- Closes the outer side of a robot's thigh and holds the outboard bearing of the knee's crank: needle bearing 28 × 14 mm, about 4.3 kN.
- Datum: crank axis, at the thigh wall's inner face. The bearing lies from 8 mm inside to 6 mm outside.
- The wall is 3 mm sheet, with a gap 29 mm each side of the axis, closed from 79 mm below it.
- Wall holes for M4: ±35.5 mm at 46 above and 54 below; ±20 mm at 103 below. Two M5 screws pass through on the middle line, 87.5 and 103 mm below, into a bridge behind.
- The crank's parts turn up to 9.4 mm inside the wall, within 53 mm of the axis. Only a 25 mm collar on its axle comes nearer, to 8.5 mm, and keeps the bearing in.
- A motor fills the thigh from 63 mm above the axis upward.
- The bent shin needs the lower rear corner: 18 mm wide, 16 high, from a point 42 behind and 111 below.
- One shape for both legs. 20 a year.

The crank leaves 9.4 mm inside the wall, but only 8.5 mm at its collar, and the bearing needs 14 mm. So the plate is 8 mm thick, and a 48 mm boss stands 7 mm outward through the wall's gap. A boss in one piece with a bored seat means milling, from 6061-T6: the inner side first with the seat, then the outside round the boss.

The seat is 27.98 mm, a press fit, and ends at a 1 mm lip with a 25 mm hole. The load presses on it with 4,300 / (28 × 14) = 11 MPa.

Eight millimetres also gives the six M4 screws 7 mm of thread to hold in. If they ever slip into shear, each takes 0.7 kN, or about 90 MPa on its core. The M5 screws pass through 5.5 mm holes.

Both lower corners are cut off by 20 × 18 mm, though only the rear one meets the shin. That makes the plate's two halves mirror images, so it can be turned round for the other leg.

The plate has no windows. Four openings, 14 and 15 mm wide, would save about 50 g, but they would be a finger trap: the crank's pin would sweep past the front ones 9.4 mm behind the plate's outer face.

CAD program (build123d, mm):

```python
"""Knee hub plate. Closes the thigh's outer side, and carries the crank's outboard bearing in a boss.

x is back, y outward and z up. The crank's axis lies at x = 0, z = -226, and the wall's inner face at y = 42."""

import math
from build123d import *

CLEAR = {3: 3.4, 4: 4.5, 5: 5.5, 6: 6.6, 8: 9.0}
LEAD = 0.5  # lead-in chamfers
NEEDLE_PRESS = 0.02
WALL = 3
DECK = 8
THIGH_Y = 45
BAND_SCREW = (0, -313.5)
CRANK_Z = -226
CRANK_BEARING = (15, 28, 14, 20)
HUB_BOSS = (48, 7)
BRIDGE_SCREWS = [BAND_SCREW, (0, -329)]
HUB_PLATE, HUB_PLATE_CORNER = (42, -165, -337), (20, 18)  # the cut corners clear the bent shin
FLANGE_SCREWS, TRUSS_SCREWS = (35.5, (-180, -280)), [(-20, -329), (20, -329)]
Y = Vector(0, 1, 0)
CUT = Mode.SUBTRACT


def side_at(y):
    """Sketch in (x, z); extrudes toward -y."""
    return Plane.XZ.offset(-y)


def rounded(corners):
    """The face inside corners (x, y) or (x, y, radius)."""
    points, edges, ends = [Vector(*c[:2]) for c in corners], [], []
    for k, corner in enumerate(corners):
        p, r = points[k], corner[2] if len(corner) > 2 else 0
        u, v = (points[k - 1] - p).normalized(), (points[(k + 1) % len(points)] - p).normalized()
        half = math.acos(max(-1, min(1, u.dot(v)))) / 2
        a, b = p + u * (r / math.tan(half)), p + v * (r / math.tan(half))
        ends.append((a, b))
        if r:
            edges.append(Edge.make_three_point_arc(a, p + (u + v).normalized() * (r / math.sin(half) - r), b))
    edges += [Edge.make_line(ends[k - 1][1], ends[k][0]) for k in range(len(ends)) if (ends[k - 1][1] - ends[k][0]).length > 1e-5]
    face = Face(Wire(edges))
    return face if face.normal_at().Z > 0 else -face


def outline(*corners, r=0, mode=Mode.ADD):
    """Sketch feature: a polygon whose corners have the radius r, unless they name their own."""
    add(rounded([c if len(c) > 2 else (*c, r) for c in corners]), mode=mode)


def both_sides(*corners):
    """Corners at x >= 0, followed by their mirror images."""
    return *corners, *((-c[0], *c[1:]) for c in reversed(corners) if c[0])


def discs(d, *points, mode=Mode.ADD):
    with Locations(*points):
        Circle(d / 2, mode=mode)


def holes(d, *points):
    discs(d, *points, mode=CUT)


def turned(*profile, on=Plane.XY, mode=Mode.ADD):
    """Part feature: the profile (radius, z) revolved about the z axis of a plane."""
    revolve(on * (Plane.XZ * rounded(profile)), Axis(on.origin, on.z_dir), mode=mode)


def drilled(d, depth, way, *mouths):
    """Part feature: flat-ended holes from their mouths along a way."""
    add([Solid.make_cylinder(d / 2, depth, Plane(p, z_dir=way)) for p in mouths], mode=CUT)


def seats(d, depth, way, *mouths, point=False):
    """Part feature: fitted holes with a lead-in at their mouths, which may end in the drill's point."""
    for p in mouths:
        turned((0, 0), (d / 2 + LEAD, 0), (d / 2, LEAD), (d / 2, depth), (0, depth + 0.3 * d * point), on=Plane(p, z_dir=way), mode=CUT)


THIGH_IN = THIGH_Y - WALL


def hub_plate_screws():
    return [(s * FLANGE_SCREWS[0], z) for s in (-1, 1) for z in FLANGE_SCREWS[1]] + TRUSS_SCREWS


(half, top, low), (inward, up) = HUB_PLATE, HUB_PLATE_CORNER
with BuildPart() as plate:
    with BuildSketch(side_at(THIGH_IN)):
        outline(*both_sides((half - inward, low), (half, low + up), (half, top)), r=4)  # no windows: the crank's pin sweeps close behind
        holes(4, *hub_plate_screws())
        holes(CLEAR[5], *BRIDGE_SCREWS)
    extrude(amount=DECK)
    with BuildSketch(side_at(THIGH_IN)):
        discs(HUB_BOSS[0], (0, CRANK_Z))
    extrude(amount=-HUB_BOSS[1])
    drilled(CRANK_BEARING[1] - 3, DECK + HUB_BOSS[1], Y, (0, THIGH_IN - DECK, CRANK_Z))
    seats(CRANK_BEARING[1] - NEEDLE_PRESS, CRANK_BEARING[2], Y, (0, THIGH_IN - DECK, CRANK_Z))

result = plate.part
```
